- Opens crown-capped bottles at the front of a barbecue, one-handed.
- Cap: 29.5 mm across and 6.5 mm high as crimped. The bottle is held upright or up to 15 degrees off.
- Fixing: a flat steel wall with two M5 nuts behind it, one above the other, 60 mm apart.
- The grill's door swings back over this spot and may come to rest on the part. It should stand no more than 40 mm off the wall.
- Room on the wall: 120 mm wide.
- Levering is done by hand, with the force going up and outward at the cap's edge.
- Wet hands, rain and a hot wall: it is the firebox's own, 1 mm thick, with charcoal burning behind it; no sharp edges.
- 30,000 a year.

A single bent lip would take the levering force in bending at its root. I fold a strip of 1.5 mm DC01 into a roof instead, with a foot above and a foot below. The load then runs down both slopes to both screws.

The roof stands about 23 mm off the wall, and its lower slope leans at 47 degrees, so that a bottle comes in from below. The window in that slope is 32 × 16 mm: the 29.5 mm cap enters with 1.2 mm to spare each side. A bar about 5 mm wide stays between the window and the ridge.

The outline is a slot shape, 44 × 88 mm, so there are no corners to catch a hand, and the door can rest on the ridge. The screw holes are 5.5 mm.

A progressive die makes it. Tumbling removes the burrs before chrome plating.

The opener gets about as hot as the firebox wall it is screwed to. Steel and chrome stand that, but bare fingers don't: the hand belongs on the bottle's body, and the grill's instructions must say so.

CAD program (CadQuery, mm):

```python
"""Opener."""

import math

import cadquery as cq

M5_HOLE = 5.5
OPENER_W = 44
OPENER_H = 88
OPENER_PITCH = 60
OPENER_ROOT = 20.5
OPENER_NOSE = 22
OPENER_T = 1.5
CAP_WINDOW = (32, 16)
SIDES = (-1, 1)

slope = math.atan2(OPENER_NOSE, OPENER_ROOT)
top_root = OPENER_ROOT + OPENER_T * math.tan(slope / 2)
top_nose = OPENER_NOSE + OPENER_T / math.cos(slope)

# Bent sheet, oversize until it is trimmed to the slot outline
opener = (
    cq.Workplane("YZ")
    .polyline([
        (-OPENER_H, 0),
        (-OPENER_ROOT, 0),
        (0, OPENER_NOSE),
        (OPENER_ROOT, 0),
        (OPENER_H, 0),
        (OPENER_H, OPENER_T),
        (top_root, OPENER_T),
        (0, top_nose),
        (-top_root, OPENER_T),
        (-OPENER_H, OPENER_T),
    ])
    .close()
    .extrude(OPENER_W, both=True)
)

# Bends: inside radius OPENER_T, outside radius 2 * OPENER_T
for y, z, r in [
    (-OPENER_ROOT, 0, 2 * OPENER_T),
    (-top_root, OPENER_T, OPENER_T),
    (0, OPENER_NOSE, OPENER_T),
    (0, top_nose, 2 * OPENER_T),
    (OPENER_ROOT, 0, 2 * OPENER_T),
    (top_root, OPENER_T, OPENER_T),
]:
    opener = opener.edges(cq.selectors.NearestToPointSelector((0, y, z))).fillet(r)

opener = opener.intersect(cq.Workplane("XY").slot2D(OPENER_H, OPENER_W, 90).extrude(30))

low, nose = cq.Vector(0, -OPENER_ROOT, 0), cq.Vector(0, 0, OPENER_NOSE)
window = (
    cq.Workplane(cq.Plane(
        origin=low + (nose - low) * 0.55,
        xDir=(1, 0, 0),
        normal=cq.Vector(1, 0, 0).cross(nose - low),
    ))
    .rect(*CAP_WINDOW)
    .extrude(2 * OPENER_T, both=True)
    .edges(cq.selectors.ParallelDirSelector(cq.Vector(1, 0, 0).cross(nose - low)))
    .fillet(1.5)
)
holes = (
    cq.Workplane("XY")
    .pushPoints([(0, s * OPENER_PITCH / 2) for s in SIDES])
    .circle(M5_HOLE / 2)
    .extrude(4, both=True)
)

result = opener.cut(window).cut(holes)
```
